In a wire feeder, one shaft both carries a swinging roller lever and drives that lever's gear. Distances run backward from the mounting plate's front face:

- fixed ball bearing, bore 10, at 4 to 10
- lever's two ball bearings, bore 10, at 12 to 18 and 36 to 42
- gear, bore 10, at 42 to 61, with an M4 set screw at 56
- rear ball bearing, bore 8, at 82 to 89; its outer ring slides in its housing
- belt pulley, bore 8, with belt middle at 106, hub end at 123 and set screws at 119.2.

The gear, the lever's rear bearing and everything behind them go on from the rear; the plate's bearing goes on from the front. The shaft turns at up to 500 rpm and reverses for every piece. Allow 2.7 N m, which means 160 N of belt pull. The lever's bearings press with 400 N at the front and 260 N the opposite way at the rear. Dry, indoors; 800 a year.

I turn this shaft from C45 in steps that follow the order of assembly. A 13.5 mm collar, 2 mm wide, sits between the plate's bearing and the lever's front one and locates both.

Only two seats are ground for a press fit: 10.005 mm under the lever's front bearing and 8.005 mm under the rear one. The rest of the 10 mm length is 9.98, so the gear and the other lever bearing slide on from behind. That bearing and the plate's are held with retaining compound. The tail is 7.98 mm for the pulley.

The belt pulls 20.5 mm behind the rear bearing's middle: 160 × 20.5 = 3,280 N mm, or about 65 MPa in the 8 mm section, before pretension. C45 takes that without hardening.

Two milled flats, 6 mm long, meet the gear's set screw and one of the pulley's, which keeps both hubs from slipping round. The whole shaft is 119.5 mm long.

The part in CadQuery (millimetres):

```python
"""Pivot shaft. Carries the lever and passes the drive on to the upper roller."""

import cadquery as cq

SLIP = 0.02  # off a seat that a hub is pushed onto
JOURNAL_FIT = 0.005  # on a shaft, under a ball bearing (k5)
EDGE = 0.5  # chamfer on turned edges and at the mouth of a seat
BEARING = {608: (8, 22, 7, 12.5), 624: (4, 13, 5, 6.9), 6001: (12, 28, 8, 17.1), 6002: (15, 32, 9, 20.4),  # ISO 15: bore, outside, width, inner ring
           6301: (12, 37, 12, 20), 6900: (10, 22, 6, 13.8), 6901: (12, 24, 6, 15.8)}
BEARING |= {f"F{number}": BEARING[number] for number in (6001, 6900, 6901)}
HTD = {  # pitch: belt width, back, pitch line to land, half a tooth; pulley groove depth, mouth, floor, face, flange, hub
    3: dict(width=15, back=0.8, land=0.38, tooth=((0.35, 1.15), (0.65, 0.94), (0.88, 0.55), (1, 0)), depth=1.28, mouth=2, floor=1.84, face=16.5, flange=1.2, hub=7.5),
    5: dict(width=15, back=1.17, land=0.57, tooth=((0.58, 1.94), (1.07, 1.61), (1.44, 0.97), (1.6, 0)), depth=2.16, mouth=3.25, floor=3.05, face=17, flange=1.5, hub=8),
}
PLATE_T = 10
SHAFT_D = 10
SHAFT_FLAT = 0.5
FLAT_L = 6
HUB_NOSE = 13.5
GEAR_SCREW = 14
LEVER_Y = (12, 42)
MOTOR_PLATE_Y = (82, 92)
TAIL_D = 8
SHAFT_END_Y = 123.5
FEED_BELT_Y = 106
FEED_PITCH = 3


def span(size, middle=0):
    return middle - size / 2, middle + size / 2


def turned(*steps):
    """Cylinders on the z axis, each as (diameter, from, to)."""
    body = cq.Workplane("XY")
    for diameter, start, end in steps:
        body = body.union(cq.Workplane("XY", origin=(0, 0, start)).circle(diameter / 2).extrude(end - start))
    return body


def journal(number, shoulder, way):
    """The raised seat for an inner ring that lies on that side of its shoulder, as (diameter, from, to)."""
    bore, _, width, _ = BEARING[number]
    return bore + JOURNAL_FIT, *span(width, shoulder + way * width / 2)


def flat(diameter, ends):
    return cq.Workplane("XY", origin=(diameter / 2 - SHAFT_FLAT, 0, ends[0])).box(
        diameter / 2 + SHAFT_FLAT, diameter, ends[1] - ends[0], centered=(False, True, False)
    )


def pulley_middle(pitch):
    return HTD[pitch]["hub"] + HTD[pitch]["flange"] + HTD[pitch]["face"] / 2


LEVER_JOURNAL = journal("F6900", LEVER_Y[0], 1)
REAR_JOURNAL = journal(608, MOTOR_PLATE_Y[0], 1)


def pulley_end(shaft):
    """The rear journal, and the seat behind it with its flat."""
    return (
        shaft.union(turned(REAR_JOURNAL, (TAIL_D - SLIP, MOTOR_PLATE_Y[0], SHAFT_END_Y)))
        .faces(">Z").edges().chamfer(EDGE)
        .cut(flat(TAIL_D, span(FLAT_L, FEED_BELT_Y + pulley_middle(FEED_PITCH) - HTD[FEED_PITCH]["hub"] / 2)))
    )


tip = PLATE_T - BEARING[6900][2]
shaft = (
    turned((SHAFT_D - SLIP, tip, MOTOR_PLATE_Y[0]), (HUB_NOSE, PLATE_T, LEVER_Y[0]), LEVER_JOURNAL)
    .faces("<Z").edges().chamfer(EDGE)
    .cut(flat(SHAFT_D, span(FLAT_L, LEVER_Y[1] + GEAR_SCREW)))
)

result = pulley_end(shaft)
```
